- Holds a hose tie just inside the open round mouth at the foot of a robot's lower arm, so that a hose led in there stays put.
- Datum: middle of the mouth on its outer face; x along the arm, z outward.
- Mouth: Ø88, with straight walls deeper than the clip needs. They lean 5° from z, toward +x on the way in.
- Threads in the face: two M4, 7 deep, at x = 58, y = ±9.
- Tie: up to 12 wide and 2 thick, threaded about 20 below the face.
- Keep the middle Ø65 of the mouth free for the hose and for a grease plug behind it.
- Tug on the hose: 50 N. The arm swings all day in dusty air.
- Yearly need: 400.

An angle does this: one leg lies on the face under two screws, the other hangs into the mouth. I cut it by laser from 2.28 mm DC01, bend it once and paint it.

The hanging leg is 34 wide with its outer face at x = 38. The mouth's wall is 40.6 away at the leg's edges, so it clears by 2.6. Its inner face, at x = 35.7, leaves the middle Ø65 free, though only by 0.3 at the leg's end, where the lean has brought the mouth's middle 2.8 nearer.

The leg goes 30 deep, with a 14 × 4 slot centred at 20. The tie passes through the slot and round the 8 mm strip below it. A 50 N tug on the middle of that strip, 26 below the face, bends the leg to about 44 MPa, far below what the sheet bears.

Two 4.5 mm holes, 8 from the outer end, match the threads. The inside bend radius equals the sheet's thickness, which soft steel takes without cracking.

The part in CadQuery (millimetres):

```python
"""Spout clip."""

import cadquery as cq

SHEET = 2.28
CLEAR = {3: 3.4, 4: 4.5, 5: 5.5, 6: 6.6, 8: 9, 10: 11, 12: 13.5, 16: 17.5}
SPOUT_CLIP = (38, 66, 34, 30)  # its bend and its end along the arm, width, depth in the spout

CLIP_SCREWS = [(SPOUT_CLIP[1] - 8, y) for y in (-9, 9)]
CLIP_SLOT = (14, 4, 20)  # for a hose tie: long, wide, depth in the spout

(bend, end, wide, deep), t = SPOUT_CLIP, SHEET
clip = (
    cq.Workplane("XZ", origin=(0, wide / 2, 0))
    .polyline([(end, 0), (end, t), (bend - t, t), (bend - t, -deep), (bend, -deep), (bend, 0)])
    .close()
    .extrude(wide)
    .edges(cq.selectors.NearestToPointSelector((bend - t, 0, t)))
    .fillet(2 * t)
    .edges(cq.selectors.NearestToPointSelector((bend, 0, 0)))
    .fillet(t)
)

screws = (
    cq.Workplane("XY", origin=(0, 0, -1))
    .pushPoints(CLIP_SCREWS)
    .circle(CLEAR[4] / 2)
    .extrude(t + 2)
)
slot = (
    cq.Workplane("YZ", origin=(bend - t - 1, 0, -CLIP_SLOT[2]))
    .rect(*CLIP_SLOT[:2])
    .extrude(t + 2)
    .edges("|X")
    .fillet(1)
)

result = clip.cut(screws).cut(slot)
```
